Removable panels, trays 12 mm deep with a hollow rubber gasket behind them, close the side case of an air shower flush with its cabin face, and we need 500 uprights a year to seat them at one end of the opening. The upright joins the edge of a 1 mm sheet that lies in the cabin face; from that edge into the opening, the panels begin at 2 mm, M4 screws follow at 14, the gasket lies from 18 to 27, and the horizontal rails that continue the seat begin at 29.2. Above the case's foot the screws are at 840, 1,095 and 1,350 mm and the roof's step is at 1,950; filtered air behind the panel pulls each screw with up to 40 N, if 13 of them take all of 510 N.

The seat has to lie 12 mm behind the cabin face, and the sheet that carries it ends in that face, so the section is an angle. Its 12 mm leg runs back from the sheet's edge. Its 30 mm leg is the seat: it passes under panel edge, screws and gasket, ends 2 mm beyond the gasket, and leaves 0.2 mm to the rails, so the gasket can cross from one to the other.

I saw it from cold-formed S235 angle, 1 mm thick, to 1,949.5 mm. That leaves 0.5 mm under the roof's step.

A 1 mm leg holds little more than one turn of an M4 thread, so three 6 mm holes in the middle of the long leg take rivet nuts. They are drilled through a template once the whole side case is welded, because welding may shift the post and the panels' holes are already fixed. Powder coating follows.

CAD program (FreeCAD, mm):

```python
"""Far post: the mirror image of the near post, which stands at the other end of the opening.
It is drawn upside down: the case's foot is at z = 0, and heights above it run along -z."""

import FreeCAD as App
import Part
from FreeCAD import Vector

DEPTH = 1500
HALF = DEPTH / 2
PLINTH = 50
LINTEL = 2000
T = 1.0
FRAME_D = 70
REBATE = 12
POST = 30
WALL_V = HALF - FRAME_D
POST_V = WALL_V + T
POST_L = LINTEL - PLINTH - 0.5
PANEL_V, EDGE = WALL_V - 2, 12
POST_SCREW_Z = (890, 1145, 1400)
NEAR_SCREWS = [(PANEL_V - EDGE, z) for z in POST_SCREW_Z]
POST_HOLES = [(T, POST_V - v, z - PLINTH) for v, z in NEAR_SCREWS]
RIVET_HOLE = 6
X = Vector(1, 0, 0)
Z = Vector(0, 0, 1)


def outline(points):
    """A closed face through the points."""
    corners = [Vector(x, y, 0) for x, y in points]
    return Part.Face(Part.makePolygon(corners + corners[:1]))


def angle_bar(wide, high, wall):
    """Section of an angle: its heel on the origin."""
    return outline([(0, 0), (wide, 0), (wide, wall), (wall, wall), (wall, high), (0, high)])


def holes(d, points, way, reach=5):
    """Holes along the way, reaching so far to each side of their points."""
    return [Part.makeCylinder(d / 2, 2 * reach, Vector(*p) - way * reach, way) for p in points]


def make_near_post():
    """A cold-formed angle, its heel on the z axis. The short leg is TIG stitched to the edge of the sheet in the cabin face; the long one is the seat of the wall panels."""
    post = angle_bar(REBATE, POST, T).extrude(Z * POST_L)
    return post.cut(holes(RIVET_HOLE, POST_HOLES, X))


result = make_near_post().mirror(Vector(0, 0, 0), Z)
Part.show(result)
```
